This is the front face of a hospital robot's skirt. It leans in 15° from the floor upward, is 471.5 mm long at its foot and 103.5 mm high, and meets the side faces at both ends. We need 50 a year. It carries only its fittings, but gets knocked and wiped with disinfectant.

Datum: middle of the lower outside edge; x right, y inward, z up. The tray's rim below takes M4 screws at x = ±45 and ±125, y = 9. The deck on top takes M4 at x = 0 and ±120, y = 35.75. An M4 earth terminal goes at x = −135 in that same upper row.

A 23 mm presence-sensor lens looks out at x = 0, z = 32, with M3 fixings 17.5 mm to either side. A gauge box sits outside: 2.9 mm screws at x = −124 and −68, z = 94, and an 8 mm grommet at x = −58, z = 85.

The tyres turn behind it, at |x| 185 to 213, from y = 12.5 inward.

The panel is a cover that must hold its shape and offer threads at top and bottom. I cut it from 1.2 mm DC01 steel, fold a flange inward at top and bottom and powder-coat it. The flanges stiffen the face and carry clinch nuts in 5.4 mm holes, since 1.2 mm is too thin to tap.

The lower flange is 17 mm deep. That would run into the tyres, which start 12.5 mm behind the edge, so beyond x = ±177 it narrows to 9 mm and leaves about 3.5 mm. The upper flange is 300 mm long, enough for screws at ±120 and the earth stud at −135.

The lens gets a 23.6 mm hole, with 4.2 mm holes beside it for pressed-in standoffs. The gauge's screws come from inside through 3.4 mm holes, so no heads show. The ends are cut to the slope of the side faces.

The part in build123d (millimetres):

```python
"""Front panel."""

import math
from build123d import *

DECK_L, DECK_W, DECK_Z, DECK_T = 420, 295, 160, 1.5
LEAN = 15  # of all four faces, from upright
EAR_GAP = 0.8
SKIRT_Z, PANEL_T, SEAM = 55, 1.2, 0.6
FLANGE_W, LONG_FLANGE_L, SHORT_FLANGE_L = 17, 300, 180  # folded in at top and bottom
NARROW_FLANGE_W = 9  # of the front panel, ahead of the tyres
DECK_SCREW_IN, LONG_DECK_SCREWS, SHORT_DECK_SCREWS = 10, (-120, 0, 120), (-55, 55)
RIM_SCREW_IN, LONG_RIM_SCREWS, SHORT_RIM_SCREWS = 9, (-125, -45, 45, 125), (-45, 45)
PIR_Z, PIR_D, PIR_PITCH = 87, 23, 35  # in the middle of each face
SIN, COS, TAN = (f(math.radians(LEAN)) for f in (math.sin, math.cos, math.tan))
SKIRT_OUT = (DECK_Z - SKIRT_Z) * TAN - (DECK_T + EAR_GAP) / COS
SKIRT_L, SKIRT_W, SKIRT_H = DECK_L + 2 * SKIRT_OUT, DECK_W + 2 * SKIRT_OUT, DECK_Z - DECK_T - SKIRT_Z
TOP_HOLES_IN = SKIRT_OUT + DECK_SCREW_IN
TOP_SETBACK, FOOT_SETBACK = (2 * math.tan(math.radians(45 + way * LEAN / 2)) for way in (-1, 1))  # in thicknesses
GAUGE_X = -96
LED_Z = 140
GAUGE_SCREW_Z = 149
GAUGE_SCREW_PITCH = 56
GAUGE_LEAD_X = 38
GAUGE_HOLE = 8
TRAY_NOSE = 177
PANEL_EARTHS = {"front": -135, "rear": 135, "right": -75, "left": 75}
CLEAR = {3: 3.4, 4: 4.5, 5: 5.5, 6: 6.6}
CLINCH = {3: (4.2, 6.3, 1.5), 4: (5.4, 7.9, 2), 5: (6.4, 8.7, 2)}  # hole, body, height
STANDOFF_D = 4.2


def slope(z):
    """How far up a panel's face a height above the floor lies."""
    return (z - SKIRT_Z) / COS


FACE = Plane((0, 0, 0), x_dir=(1, 0, 0), z_dir=(0, -COS, SIN))  # a panel's outside, from the middle of its lower edge
PIR_HOLES = [(s * PIR_PITCH / 2, slope(PIR_Z)) for s in (-1, 1)]
GAUGE_HOLES = [(GAUGE_X + s * GAUGE_SCREW_PITCH / 2, slope(GAUGE_SCREW_Z)) for s in (-1, 1)]
GAUGE_LEAD_HOLE = (GAUGE_X + GAUGE_LEAD_X, slope(LED_Z))


def bent(t, *corners):
    """The section of a sheet along its mid-line; every bend has an inside radius of one thickness."""
    points = [Vector(*corner) for corner in corners]
    normals = [Vector(a.Y - b.Y, b.X - a.X).normalized() for a, b in zip(points, points[1:])]
    mitres = [(a + b) * (t / 2 / (1 + a.dot(b))) for a, b in zip(normals[:1] + normals, normals + normals[-1:])]
    left, right = ([p + m * side for p, m in zip(points, mitres)] for side in (1, -1))
    with BuildSketch() as section:
        Polygon(*right, *left[::-1], align=None)
        for k in range(1, len(points) - 1):
            inside, outside = (left[k], right[k]) if normals[k - 1].cross(normals[k]).Z > 0 else (right[k], left[k])
            fillet(section.vertices().sort_by_distance(inside)[0], t)
            fillet(section.vertices().sort_by_distance(outside)[0], 2 * t)
    return section.sketch


def circles(places, d):
    with BuildSketch() as holes:
        with Locations(*places):
            Circle(d / 2)
    return holes.sketch


def panel(side):
    """A face of the skirt with its two flanges and its presence sensor's holes. The long faces cover the short ones' edges."""
    t, h, long = PANEL_T, SKIRT_H, side in ("front", "rear")
    half = SKIRT_L / 2 if long else SKIRT_W / 2 - t / COS - SEAM
    foot_l = SKIRT_L - 10 if long else SKIRT_W - 2 * (FLANGE_W + 1)
    low, high = FOOT_SETBACK * t, h / COS - TOP_SETBACK * t
    mid = lambda z: (t / 2 / COS + z * TAN, z)
    with BuildPart() as part:
        with BuildSketch(FACE):
            Polygon((-half + low * SIN, low), (half - low * SIN, low), (half - high * SIN, high), (-half + high * SIN, high), align=None)
            with Locations((0, slope(PIR_Z))):
                Circle((PIR_D + 0.6) / 2, mode=Mode.SUBTRACT)
            add(circles(PIR_HOLES, STANDOFF_D), mode=Mode.SUBTRACT)
        extrude(amount=-t)
        extrude(Plane.YZ * bent(t, (FLANGE_W, t / 2), mid(t / 2), mid(5 * t)), foot_l / 2, both=True)
        extrude(Plane.YZ * bent(t, mid(h - 5 * t), mid(h - t / 2), (h * TAN + FLANGE_W, h - t / 2)), (LONG_FLANGE_L if long else SHORT_FLANGE_L) / 2, both=True)
        rim = circles([(x, RIM_SCREW_IN) for x in (LONG_RIM_SCREWS if long else SHORT_RIM_SCREWS)], CLINCH[4][0])
        extrude(rim, t, mode=Mode.SUBTRACT)
        with BuildSketch(Plane.XY.offset(h)):
            add(circles([(x, TOP_HOLES_IN) for x in (LONG_DECK_SCREWS if long else SHORT_DECK_SCREWS)], CLINCH[4][0]))
            add(circles([(PANEL_EARTHS[side], TOP_HOLES_IN)], 4))
        extrude(amount=-t, mode=Mode.SUBTRACT)
    return part.part


with BuildPart() as part:
    add(panel("front"))
    with BuildSketch(FACE):
        add(circles(GAUGE_HOLES, CLEAR[3]))
        add(circles([GAUGE_LEAD_HOLE], GAUGE_HOLE))
    extrude(amount=-PANEL_T, mode=Mode.SUBTRACT)
    with BuildSketch(), Locations((0, NARROW_FLANGE_W)), GridLocations(SKIRT_L, 0, 2, 1):
        RectangleRounded(SKIRT_L - 2 * TRAY_NOSE, FLANGE_W, 2, align=(Align.CENTER, Align.MIN))
    extrude(amount=PANEL_T, mode=Mode.SUBTRACT)

result = part.part
```
